- Eyebrow of a robot's face; its tilt shows the mood, so it must be seen across a room.
- Turned by a small servo, 35 degrees each way, with up to 0.11 N m.
- Datum: servo axis, at the back of the servo's horn; z forward, in mm.
- Horn: a one-sided arm 2 mm thick and 7 mm wide with round ends, their centres at 0 and 10 mm from the axis. M2 thread on the axis.
- Eye below: 42 mm across, its centre 34 mm from the axis. The brow must not cover it at any angle.
- The other brow turns 88 mm away.
- 80 a year.

Length makes a tilt visible, and the eye limits width. The brow is a bar 58 mm long with round ends, 8 mm longer than the eye on each side. At 35 degrees its centre line passes 34 x cos 35° = 27.9 mm from the eye's centre. With a width of 11 mm that leaves 1.4 mm to the eye. Between the two brows 30 mm stay free.

The servo's torque should not hang on one M2 screw. A pocket in the back, 2 mm deep and 7.3 mm wide, takes the horn's arm and keys the brow to it; the screw, through a 2.4 mm hole, only holds it on. Above the pocket 4.5 mm of the 6.5 mm thickness remain.

It is milled from blue acetal sheet in one set-up, back up. The bar is centred on the axis, so the servo has hardly any weight to lift.

CAD program (FreeCAD, mm):

```python
"""Brow. A bar with a pocket in its back that keys it to the servo's horn."""

import FreeCAD as App
import Part
from FreeCAD import Vector

CLEAR = {2: 2.4, 3: 3.6, 4: 4.8, 5: 5.5, 6: 6.6}  # ISO 273 clearance holes by thread size; coarse for M3 and M4, medium for the others
BROW_LENGTH = 58
BROW_WIDTH = 11
BROW_THICK = 6.5
HORN_ARM = 10
HORN_WIDTH = 7
HORN_THICK = 2


def level(z):
    """A plane with x and y, facing up."""
    return App.Placement(Vector(0, 0, z), App.Rotation())


def holes(plane, points, d, depth):
    """Holes that go into the plane."""
    return [
        Part.makeCylinder(d / 2, depth, plane.multVec(Vector(x, y, -depth)))
        for x, y in points
    ]


def slot(x1, x2, width, thick):
    """A slot along x, with its end arcs centred at x1 and x2."""
    r = width / 2
    wire = Part.Wire([
        Part.LineSegment(Vector(x1, -r, 0), Vector(x2, -r, 0)).toShape(),
        Part.Arc(Vector(x2, -r, 0), Vector(x2 + r, 0, 0), Vector(x2, r, 0)).toShape(),
        Part.LineSegment(Vector(x2, r, 0), Vector(x1, r, 0)).toShape(),
        Part.Arc(Vector(x1, r, 0), Vector(x1 - r, 0, 0), Vector(x1, -r, 0)).toShape(),
    ])
    return Part.Face(wire).extrude(Vector(0, 0, thick))


end = (BROW_LENGTH - BROW_WIDTH) / 2
brow = slot(-end, end, BROW_WIDTH, BROW_THICK)
brow = brow.cut(slot(0, HORN_ARM, HORN_WIDTH + 0.3, HORN_THICK))
brow = brow.cut(holes(level(BROW_THICK), [(0, 0)], CLEAR[2], BROW_THICK))

result = brow
Part.show(result)
```
